- Closes a robot wrist motor, holds its rear bearing and carries brake and electronics. 1,500 a year.
- Datum: the motor case's rim, z = 0, on the axis.
- Case: 64 mm outside, 52 mm bore; M3 threads on a 58 mm circle at -22.5° and every 90°. The leads leave at +y through a 14 mm notch.
- Windings end at z = -2.5 and have a 35 mm bore; the rotor inside ends at z = -5.
- Bearing 20 × 27 × 4, from z = -3 to 1, with a 1 mm wave washer above (20 N). A 22.5 mm ring turns through the middle.
- Four pillars with M3 studs, 4.5 mm long, stand at z = 5 on the 58 mm circle, at 45°.
- Brake sleeve: 10 mm, pressed in 24.5 mm from the axis at 202.5°, foot at z = 1.5; its spring stands at z = 1. Side load 40 N.
- The closed motor, leads included, passes a 65 mm hole.

The bearing must line up with the one at the motor's other end. A spigot of 51.98 mm, 2 mm deep, centres the plate in the case's 52 mm bore and stays 0.5 mm above the windings. The 33 mm hub round the bearing reaches 0.5 mm into the windings' bore, 1 mm clear all round. Spigot and bearing seat open to the same side, so both can be turned in one chucking, from 6061 bar.

The seat is 27.02 mm. The bearing slides in it under the washer's 20 N and is then bonded. Above, a lip with a 24 mm hole backs the washer and clears the turning ring by 0.75 mm.

The plate is 5 mm thick, which puts the pillars at their height and gives full M3 threads. The sleeve's hole is reamed 3.5 mm deep; a slightly narrower hole goes on to 4 mm and forms the spring's floor.

A 14 mm slot, open at the rim, lets the leads fold up inside the 64 mm outline while the motor passes the 65 mm hole.

CAD program (CadQuery, mm):

```python
"""Small rear plate. The motor case's rim, the brief's z = 0, lies at z = 50 here."""

import cadquery as cq

case_dia, rim_z, deck = 64, 50, 55
stator_dia = 52
rear, rear_z = (20, 27, 4), 47
star_tip = 45
CLOSE = 0.02
LEAD_IN = 0.5
EDGE = 0.3
REAM_STOCK = 0.2
PLATE_SPIGOT, LEAD_NOTCH, PLATE_SCREW_TURN = 2, (14, 7.5), -22.5
CORNER_TURN = 45
LEAD_SLOT = (0.5, 3)
PRELOAD_WASHER = 1
BRAKE_TURN = 202.5
BRAKE_FLOOR = -4
BRAKE_SLEEVE = 10
pillar_circle = (case_dia + stator_dia) / 2
brake_radius = star_tip / 2 + 2
clearance = 3.4


def chamfered(profile):
    """Corners (diameter, z) or (diameter, z, chamfer) as plain (radius, z) points."""
    corners, points = [cq.Vector(p[0] / 2, p[1]) for p in profile], []
    for k, (p, here) in enumerate(zip(profile, corners)):
        neighbours = (corners[k - 1], corners[(k + 1) % len(corners)])
        points += [here + (other - here).normalized() * p[2] for other in neighbours] if len(p) > 2 else [here]
    return [(p.x, p.y) for p in points]


def bore(dia, depth, circle_dia, count, turn):
    """Holes on a bolt circle, cut down from the deck."""
    return (
        cq.Workplane("XY", origin=(0, 0, deck))
        .polarArray(circle_dia / 2, turn, 360, count)
        .circle(dia / 2)
        .extrude(-depth)
    )


def rear_plate_profile():
    """The rear bearing slides into its seat, and is bonded there under the wave washer's preload."""
    seat, spigot, low, lip_z = rear[1] + CLOSE, stator_dia - CLOSE, rim_z - PLATE_SPIGOT, rear_z + rear[2] + PRELOAD_WASHER
    hub, lip = rear[1] + 6, rear[1] - 3
    return [(seat, rear_z, LEAD_IN), (hub, rear_z, EDGE), (hub, low), (spigot, low, LEAD_IN), (spigot, rim_z), (case_dia, rim_z, EDGE),
            (case_dia, deck, EDGE), (lip, deck, EDGE), (lip, lip_z), (seat, lip_z)]


# the stator's leads fold up into this slot while the motor passes the 65 mm hole
lead_slot = (
    cq.Workplane("XY", origin=(0, stator_dia / 2 + LEAD_SLOT[0] + LEAD_NOTCH[0] / 2, rim_z))
    .rect(LEAD_NOTCH[0], LEAD_NOTCH[0])
    .extrude(deck - rim_z)
    .edges("|Z")
    .fillet(LEAD_SLOT[1])
)

result = (
    cq.Workplane("XZ")
    .polyline(chamfered(rear_plate_profile()))
    .close()
    .revolve(360, (0, 0), (0, 1))
    .cut(bore(clearance, deck - rim_z, pillar_circle, 4, PLATE_SCREW_TURN))
    .cut(bore(3, deck - rim_z, pillar_circle, 4, CORNER_TURN))
    .cut(bore(BRAKE_SLEEVE, -BRAKE_FLOOR - LEAD_IN, 2 * brake_radius, 1, BRAKE_TURN))
    .cut(bore(BRAKE_SLEEVE - REAM_STOCK, -BRAKE_FLOOR, 2 * brake_radius, 1, BRAKE_TURN))
    .cut(lead_slot)
)
```
